Under a tracked mower's engine plate, a 2 mm sheet guard keeps brush away from the belts. Design the supports that hold it. The plate is 5 mm steel, and the guard's upper face lies 205 mm below the plate's underside. The guard has a 9 mm hole at each of its four supports and must come off from below with M8 screws. Brush and ground may drag on it with 1,500 N in any level direction, shared by the four. A spinning pulley rim passes 34 mm from the axis of the rear supports. Expect mud and wet grass, and 400 pieces a year.

Each support takes 1,500 / 4 = 375 N at its lower end, 205 mm from the plate. That is 77 N·m at the root. A solid 20 mm bar has a section modulus of 785 mm³, so it sees 98 MPa, well inside S235's 235 MPa. Its 10 mm radius leaves 24 mm to the pulley's rim.

The post is a length of round bar, faced to 205 mm on the lathe and tapped M8 in one end, 22 mm deep. A 16 mm screw through the 2 mm guard reaches 14 mm into it, so it never bottoms. A 1 mm chamfer breaks the tapped end. The other end stays square and is welded to the plate, so nobody has to hold a nut above the guard. The thread is masked when the frame is coated.

CAD program (build123d, mm):

```python
"""Guard post, drawn upside down: z = 0 is the end that is welded to the plate, and the tapped end, which holds the guard, is at the top."""

import math
from functools import cache
from build123d import *

POST_TAP = 22
FLOOR_Z = 360
FLOOR_T = 5
GUARD_Z = 150
MID_MIN = (Align.CENTER, Align.CENTER, Align.MIN)
UP = (0, 0, 1)
DOWN = (0, 0, -1)


def contour(points, r=0):
    """A face through the corners (x, y), rounded with r or with a corner's own third number."""
    corners = []
    for before, p, after in zip([points[-1], *points], points, [*points[1:], points[0]]):
        at, radius = Vector(*p[:2]), p[2] if len(p) > 2 else r
        u, v = (Vector(*before[:2]) - at).normalized(), (Vector(*after[:2]) - at).normalized()
        half = math.radians(u.get_angle(v)) / 2
        corners.append([at + u * radius / math.tan(half), at + (u + v).normalized() * (radius / math.sin(half) - radius), at + v * radius / math.tan(half)] if radius else [at])
    edges = []
    for corner, following in zip(corners, [*corners[1:], corners[0]]):
        if len(corner) == 3:
            edges.append(Edge.make_three_point_arc(*corner))
        if (following[0] - corner[-1]).length > 1e-5:
            edges.append(Edge.make_line(corner[-1], following[0]))
    face = Face(Wire(edges))
    return face if face.normal_at().Z > 0 else -face


def outline(points, r=0, mode=Mode.ADD):
    add(contour(points, r), mode=mode)


def axis(at, way=UP, x_dir=None):
    return Location(Plane(at, x_dir=x_dir, z_dir=way))


def peg(d, at, way, length, mode=Mode.ADD):
    with Locations(axis(at, way)):
        Cylinder(d / 2, length, align=MID_MIN, mode=mode)


def bore(d, at, way, depth):
    peg(d, at, way, depth, Mode.SUBTRACT)


def post(d, length, screw, depth):
    """A round post, tapped at its top."""
    with BuildPart() as p:
        with BuildSketch(Plane.XZ):
            outline([(0, 0), (d / 2, 0), (d / 2, length - 1), (d / 2 - 1, length), (0, length)])
        revolve(axis=Axis.Z)
        bore(screw, (0, 0, length), DOWN, depth)
    return p.part


@cache
def make_guard_post():
    return post(20, FLOOR_Z - FLOOR_T - GUARD_Z, 8, POST_TAP)


result = make_guard_post()
```
